Foils of 320 x 180 mm must lie flat and warm on this bed plate while a die coats them: held by 0.8 bar of vacuum, heated from 20 to 80 °C in 5 minutes and even within 2 °C. A 4 mm aluminium plate of 365 x 200 mm closes it from below and brings in the vacuum at x -140, y 0 from the middle; four 350 W cartridges, 8 x 180 mm, enter from the rear, and their leads must be covered and go down at x 70, y 90.5. The bed stands on posts at x ±163.5, y ±60, is pulled down by M5 screws at x ±174, y ±60, each on a washer and three disc springs, 10 mm across and together 2.8 mm high, and must be levelled from above; a 3 x 50 mm probe with M6 thread enters the right end at y 20, and a 4 mm glass may lie on top, held by two clips on M3 screws in the left end at y ±93. From below, at y 82, the bed takes a thermal cut-out on M3 screws at x ±12, an M4 earth screw at x -48.5 and clips for the leads on M4 screws at x -64 and 48.5. Solvents reach it; 150 a year.

Even heat asks for a good conductor, so the plate is 6061, 15 mm thick, milled on both faces, gun-drilled for heaters and probe, and anodised. The film insulates, so the M4 earth thread at x -48.5, y 82 and the M3 threads for the lead cover, the heaters' flanges and the cut-out are plugged for the anodising and stay bare: their screws earth the cover, the heaters' sheaths and the cut-out's cap. Plates and glass store about 3.9 kJ/K, so 60 K takes 3.9 x 60 / 1.4 = 167 s before losses.

A grid of 16 x 8 suction holes at 20 mm lies wholly under a foil of full size. The 1.2 mm holes hold it with 128 x 1.13 x 0.08 = 12 N. From below they are opened to 2.4 mm over 10 mm, so the fine drill cuts only 5 mm. Channels 1.5 mm deep join them, inside a groove for a 2 mm cord seal.

The heaters lie at mid-thickness, 80 mm apart and midway between columns of holes, with 4.8 mm of metal to each. Their leads run in a 14 mm deep trough in the rear face.

M6 threads over the posts take levelling screws. The hold-down screws sit in 8.5 mm deep counterbores, below the coating face.

CAD program (CadQuery, mm):

```python
"""Vacuum plate."""

import math
import cadquery as cq

UP = (0, 0, 1)
DOWN = (0, 0, -1)
LEFT = (-1, 0, 0)
RIGHT = (1, 0, 0)
FRONT = (0, -1, 0)
PITCH = {2: 0.4, 3: 0.5, 4: 0.7, 5: 0.8, 6: 1}
CLEAR = {3: 3.4, 4: 4.5, 5: 5.5, 6: 6.6}
COUNTERBORE = {3: 6.5, 4: 8, 5: 9.5, 6: 11}
THREAD_L = {2: 6.5, 3: 7, 4: 8, 5: 11, 6: 12}
BEARER_Y = 60
BED_L = 365
BED_W = 200
CLOSING_THREAD_L = 9
PLATE_T = 15
SUCTION_D, SUCTION_RELIEF, SUCTION_PITCH, SUCTION_COUNT = 1.2, (2.4, 10), 20, (16, 8)
CHANNEL_W, CHANNEL_DEPTH, PORT_X, PORT_POCKET = 4, 1.5, -140, (20, 7)
SEAL_PATH = (314, 152, 6)
SEAL_GROOVE = (2.6, 1.5)
RIM_X, RIM_Y = 164, 82  # the screws' lines, outside the seal
CLOSING_SCREWS = [(x, y) for x in (-150, -86, -22, 22, 86, 150) for y in (-RIM_Y, RIM_Y)] + [(x, y) for x in (-RIM_X, RIM_X) for y in (-30, 30)]
POSTS, BED_SCREWS = ([(side * x, y) for side in (-1, 1) for y in (-BEARER_Y, BEARER_Y)] for x in (163.5, 174))
JACK_D = 6
BED_SEAT = 8.5
TROUGH, TROUGH_DEPTH = (336, 11, 4.5), 14  # the heaters' leads lie in this pocket of the rear face
TROUGH_Y = BED_W / 2 - TROUGH_DEPTH
HEATERS_X, HEATER_D, HEATER_L, HEATER_Z = (-120, -40, 40, 120), 8, 180, PLATE_T / 2
HEATER_EAR = 10
HEATER_SCREWS_X = [x - math.copysign(HEATER_EAR, x) for x in HEATERS_X]
CUTOUT_SCREWS, BED_EARTH_AT = [(x, RIM_Y) for x in (-12, 12)], (-48.5, RIM_Y)  # for the thermal cut-out and the earth screw, from below
LOOM_CLIPS = [(x, RIM_Y) for x in (-64, 48.5)]
COVER_SCREWS = [(x, 9.9) for x in (-162, -54, 54, 162)]
HEATER_GROMMET_AT = (70, 90.5)
HEATER_GROMMET = (8, 6)
PROBE_Y = 20
PROBE_L = 50
PROBE_BORE = 3.2
WELL_Y, WELL_L = 70, 28  # plugged well for a check thermometer
CLIPS_Y = (-93, 93)


def drill(body, places, way, d, depth):
    bore = cq.Solid.makeCylinder(d / 2, depth, cq.Vector(0, 0, 0), cq.Vector(*way))
    return body.cut(cq.Workplane("XY").pushPoints(places).eachpoint(lambda at: bore.moved(at), True))


def tap(body, places, way, m, depth=None):
    """Blind threads, the core drilled three pitches deeper."""
    depth = depth or THREAD_L[m]
    body = drill(body, places, way, m - PITCH[m], depth + 3 * PITCH[m])
    return drill(body, places, way, m, depth)


def bed_edge_threads():
    """Places, way, size and depth."""
    right = BED_L / 2
    return [
        ([(x, TROUGH_Y, z) for x, z in COVER_SCREWS] + [(x, TROUGH_Y, HEATER_Z) for x in HEATER_SCREWS_X], FRONT, 3, 8),
        ([(-right, y, HEATER_Z) for y in CLIPS_Y], RIGHT, 3, 6),
        ([(right, PROBE_Y, HEATER_Z)], LEFT, 6, 9),
        ([(right, WELL_Y, HEATER_Z)], LEFT, 5, 9),
    ]


columns, rows = SUCTION_COUNT
length, width, radius = SEAL_PATH
groove, groove_depth = SEAL_GROOVE
plate = cq.Workplane("XY").box(BED_L, BED_W, PLATE_T, centered=(True, True, False))

# vacuum channels
channels = (
    cq.Workplane("XY")
    .rarray(SUCTION_PITCH, SUCTION_PITCH, 1, rows)
    .slot2D((columns - 1) * SUCTION_PITCH + CHANNEL_W, CHANNEL_W)
    .extrude(CHANNEL_DEPTH)
)
manifold = (
    cq.Workplane("XY")
    .center(PORT_X, 0)
    .slot2D((rows - 1) * SUCTION_PITCH + CHANNEL_W, 2 * CHANNEL_W, 90)
    .extrude(CHANNEL_DEPTH)
)
plate = plate.cut(channels).cut(manifold)
plate = drill(plate, [(PORT_X, 0)], UP, *PORT_POCKET)

# groove of the cord seal
seal_inside = (
    cq.Workplane("XY")
    .rect(length - groove, width - groove)
    .extrude(groove_depth)
    .edges("|Z")
    .fillet(radius - groove / 2)
)
seal = (
    cq.Workplane("XY")
    .rect(length + groove, width + groove)
    .extrude(groove_depth)
    .edges("|Z")
    .fillet(radius + groove / 2)
    .cut(seal_inside)
)
plate = plate.cut(seal)

plate = tap(plate, [*CLOSING_SCREWS, *LOOM_CLIPS, BED_EARTH_AT], UP, 4, CLOSING_THREAD_L)
plate = tap(plate, CUTOUT_SCREWS, UP, 3, CLOSING_THREAD_L)
plate = drill(plate, POSTS, UP, JACK_D, PLATE_T)  # M6
plate = drill(plate, BED_SCREWS, UP, CLEAR[6], PLATE_T)
plate = drill(plate, [(x, y, PLATE_T) for x, y in BED_SCREWS], DOWN, COUNTERBORE[6], BED_SEAT)

trough_l, trough_h, trough_r = TROUGH
trough = (
    cq.Workplane("XZ", origin=(0, BED_W / 2, HEATER_Z))
    .rect(trough_l, trough_h)
    .extrude(TROUGH_DEPTH)
    .edges("|Y")
    .fillet(trough_r)
)
plate = plate.cut(trough)
plate = drill(plate, [(x, TROUGH_Y, HEATER_Z) for x in HEATERS_X], FRONT, HEATER_D, HEATER_L)  # H7
plate = drill(plate, [HEATER_GROMMET_AT], UP, HEATER_GROMMET[0], HEATER_Z)
for y, depth in ((PROBE_Y, PROBE_L), (WELL_Y, WELL_L)):
    plate = drill(plate, [(BED_L / 2, y, HEATER_Z)], LEFT, PROBE_BORE, depth)
for row in bed_edge_threads():
    plate = tap(plate, *row)
for d, depth in (SUCTION_RELIEF, (SUCTION_D, PLATE_T)):
    plate = plate.cut(
        cq.Workplane("XY")
        .rarray(SUCTION_PITCH, SUCTION_PITCH, columns, rows)
        .circle(d / 2)
        .extrude(depth)
    )

result = plate
```
